Design the anticlockwise propeller (seen from above) of a caged indoor quadcopter that weighs 29 g and has four rotors.

Datum: the motor's top face, on its axis; mm.
- Shaft: plain steel, 0.8 across, up to z 4.6. It is the only hold.
- Motor bush: stands to z 0.2 and must not be rubbed. The motor's cap reaches z 0.8, with a 3.4 hole round the shaft.
- Cage: side wall 16.5 from the axis, nearest post 15.8, grille underside at z 9.7.
- Lift: 0.071 N in the hover; about 0.107 N at full throttle, 37,000 rpm.
- Motor torque: 0.40 mN m continuous, 0.56 peak.

It will hit curtains and be pulled off and replaced. 400,000 a year.

A diameter of 30 mm uses the cage and leaves 0.8 mm at the nearest post. At an assumed thrust coefficient of 0.29, full throttle gives 0.29 x 1.2 x 617² x 0.03⁴ = 0.107 N; the first mouldings must prove it.

Four blades with a pitch of 22 mm put enough area into that small circle. The chord reaches 6 mm at a radius of 9.5 mm. Blades are 0.65 mm thick between radii of 7 and 12 mm, with 0.2 mm edges, as thin as nylon fills. PA6 bends when it hits something and keeps its grip on a shaft. The gate is on the hub's tip, so all four blades fill alike.

The bore is 0.75 ±0.03 mm, which leaves 0.02 to 0.08 mm of squeeze on the shaft. It is 4 mm deep: 1.6 mm of taper to find the shaft, then 2.4 mm of grip. Pressed to the bottom, the hub stops 0.4 mm above the bush.

CAD program (FreeCAD, mm):

```python
"""Propeller B. z = 0 is the hub's lower end, 0.6 above the motor's top face; PROP_Z and MOTOR_Z are heights above the craft's feet."""

import FreeCAD as App
import Part
from FreeCAD import Vector
from math import atan, cos, pi, radians, sin

PROP_R, PROP_Z = 15, 17.6
PROP_PITCH, BLADES, ROOT_ANGLE, CAMBER = 22, 4, 40, 0.05
HUB_R, HUB_H, HUB_NECK, BLADE_Z, BLADE_EDGE = 1.3, 4.9, 2, 3.4, 0.2
BLADE_ROWS = [(0.8, 1.8, 0.8), (2.5, 3.0, 0.75), (4.5, 4.6, 0.7), (7, 5.8, 0.65), (9.5, 6.0, 0.65), (12, 5.5, 0.65), (13.8, 4.2, 0.6), (PROP_R - 0.05, 2.0, 0.5)]
HUB_BORE, HUB_GRIP_L = 0.75, 2.4  # from a ground core pin; grips the 0.8 shaft of a 615 motor
MOTOR_L = 15
MOTOR_Z = 2
SHAFT_OUT = 4.6


def blade_plane(r):
    """The plane of a blade's section at radius r; its x runs along the chord, up to the leading edge."""
    angle = min(atan(PROP_PITCH / (2 * pi * r)), radians(ROOT_ANGLE))
    x_dir = Vector(0, cos(angle), sin(angle))
    y_dir = Vector(0, -sin(angle), cos(angle))
    return App.Placement(Vector(r, 0, BLADE_Z), App.Rotation(x_dir, y_dir, Vector(1, 0, 0), "ZXY"))


def make_propeller_b():
    """Turns anticlockwise, seen from above."""
    sections = []
    for r, chord, thick in BLADE_ROWS:
        half, edge, camber = chord / 2, BLADE_EDGE / 2, CAMBER * chord
        plane = blade_plane(r)
        edges = []
        for side in (1, -1):
            rise = side * edge + (camber + side * (thick / 2 - edge)) * 4 / 3
            poles = [(-half, side * edge), (-0.5 * half, rise), ((0.5 + 0.2 * side) * half, rise), (half, side * edge)]
            curve = Part.BezierCurve()
            curve.setPoles([plane.multVec(Vector(x, y, 0)) for x, y in poles])
            edges.append(curve.toShape())
        for x in (-half, half):
            edges.append(Part.makeLine(plane.multVec(Vector(x, -edge, 0)), plane.multVec(Vector(x, edge, 0))))
        sections.append(Part.Wire(Part.sortEdges(edges)[0]))
    blade = Part.makeLoft(sections, True, False, False, 8)
    blades = [blade.rotated(Vector(0, 0, 0), Vector(0, 0, 1), i * 360 / BLADES) for i in range(BLADES)]

    neck = Part.makeCone(HUB_R - 0.1, HUB_R, HUB_NECK)
    hub = Part.makeCylinder(HUB_R, HUB_H - HUB_NECK, Vector(0, 0, HUB_NECK))
    hub = hub.makeFillet(0.6, [e for e in hub.Edges if e.CenterOfMass.z > HUB_H - 0.01])

    depth = MOTOR_Z + MOTOR_L + SHAFT_OUT - PROP_Z
    bore = Part.makeCone(HUB_BORE / 2 + 0.15, HUB_BORE / 2, depth - HUB_GRIP_L)
    bore = bore.fuse(Part.makeCylinder(HUB_BORE / 2, HUB_GRIP_L, Vector(0, 0, depth - HUB_GRIP_L))).removeSplitter()

    part = neck.multiFuse([hub] + blades).removeSplitter()
    return part.cut(bore).removeSplitter()


result = make_propeller_b()
Part.show(result)
```
